A rubber track with a 60 mm pitch is to be driven by this wheel on a small slope mower. The track's cords lie 10 mm outside its running face. Its drive pockets are 36 mm long, 22 wide and 12.5 deep, and two rows of guide horns stand 34.5 mm apart at the running face. The motor's shaft is 25 mm with an 8 × 7 × 40 key; its shoulder is 32 mm inboard of the track's centre line, and its tapped end 14 mm outboard. Peak torque is 150 N m, either way, in mud and stones. Plan for 600 a year, with about 110 mm of radius available.

Eleven teeth at 60 mm give a pitch radius of 11 × 60 / 2π = 105 mm at the cords, so the track runs on a 95 mm root radius. The teeth rise 12 mm to 107. They are 16 wide and about 28 long at the root, which leaves play in the pockets for mud.

At 150 N m the key pushes with 12 kN on 3 × 32 mm of hub, or 125 MPa. Ductile iron stands that, and sand casting gives the teeth without cutting.

The hub reaches from the shaft's shoulder to 15 mm outboard, 1 mm past the shaft's end, so an end washer clamps the hub and not the shaft. An 8 mm web with three kidney windows joins it to the rim, and a raised ring 28 wide stiffens the rim between the horns. Only the hub is faced, bored and broached.

CAD program (CadQuery, mm):

```python
"""Sprocket."""

from math import acos, atan2, cos, degrees, dist, radians, sin, tan
import cadquery as cq

DRAFT = 2
CAST_R = 3
TEETH, ROOT_R, TIP_R, TOOTH_W, RING_W = 11, 95, 107, 18, 28
SPROCKET_HUB_R, SPROCKET_HUB = 25, (-32, 15)
SHAFT_D = 25
KEY_W = 8
KEYWAY_TO = 15.8


def polar(radius, angle, centre=(0, 0)):
    return centre[0] + radius * cos(radians(angle)), centre[1] + radius * sin(radians(angle))


def heading(a, b):
    return degrees(atan2(b[1] - a[1], b[0] - a[0]))


def outline(*corners):
    """A closed wire through corners (x, y); a third number rounds that corner."""
    wire = cq.Wire.makePolygon([cq.Vector(*c[:2]) for c in corners], close=True)
    for corner in corners:
        if len(corner) > 2:
            vertex = min(wire.Vertices(), key=lambda v: dist(v.toTuple()[:2], corner[:2]))
            wire = wire.fillet2D(corner[2], [vertex])
    return wire


def spans(circles):
    """For circles (x, y, r) in anticlockwise order: the direction of the outward normal on the common tangent from each to the next."""
    return [heading(a, b) - degrees(acos((a[2] - b[2]) / dist(a[:2], b[:2]))) for a, b in zip(circles, circles[1:] + circles[:1])]


def hull(*circles):
    """The wire of a band round circles (x, y, r), anticlockwise."""
    normals, band = spans(circles), cq.Workplane("XY")
    for k, (c, out) in enumerate(zip(circles, normals)):
        wrap = (out - normals[k - 1]) % 360
        start, middle, end = (polar(c[2], out - wrap * f, c) for f in (1, 0.5, 0))
        band = band.lineTo(*start) if k else band.moveTo(*start)
        band = band.threePointArc(middle, end)
    return band.close().val()


def drafted(wire, height, grow):
    """Wire drawn both ways from the parting; its edges lean in (or out, if it is a window) by grow."""
    end = wire.offset2D(grow, "intersection")[0]
    return cq.Solid.makeLoft(
        [end.moved(cq.Location((0, 0, -height))), wire, end.moved(cq.Location((0, 0, height)))], True
    )


def sprocket_casting(stock=0):
    """A toothed rim with a raised ring, a web with three kidney windows, and the hub; stock lies on the hub's faces."""
    lean, ring, tooth = tan(radians(DRAFT)), RING_W / 2, TOOTH_W / 2
    low, high = SPROCKET_HUB[0] - stock, SPROCKET_HUB[1] + stock
    half = ((SPROCKET_HUB_R, 4, CAST_R), (76, 4, CAST_R), (77, ring, 2), (84, ring, 2), (85, tooth, 2), (ROOT_R - tooth * lean, tooth))
    profile = outline(
        (0, high),
        (SPROCKET_HUB_R - high * lean, high),
        *half,
        (ROOT_R, 0),
        *[(p[0], -p[1], *p[2:]) for p in half[::-1]],
        (SPROCKET_HUB_R + low * lean, low),
        (0, low),
    )
    cog = drafted(outline((ROOT_R - 7, -18), (TIP_R, -7, 4), (TIP_R, 7, 4), (ROOT_R - 7, 18)), tooth - 1, -0.3)
    window = drafted(hull((50, -25, 12), (55, 0, 16), (50, 25, 12)), 5, 0.3)
    return (
        cq.Workplane("XZ")
        .placeSketch(cq.Sketch().face(profile))
        .revolve(360, (0, 0, 0), (0, 1, 0))
        .union(cq.Workplane("XY").polarArray(0, 0, 360, TEETH).eachpoint(lambda loc: cog.moved(loc)))
        .cut(cq.Workplane("XY").polarArray(0, 60, 360, 3).eachpoint(lambda loc: window.moved(loc)))
    )


result = (
    sprocket_casting()
    .faces("<Z")
    .workplane(origin=(0, 0, 0))
    .hole(SHAFT_D)
    .faces("<Z")
    .edges(cq.selectors.RadiusNthSelector(0))
    .chamfer(0.8)
    .cut(cq.Workplane("XY").box(KEYWAY_TO, KEY_W, 100, centered=(False, True, True)))
)
```
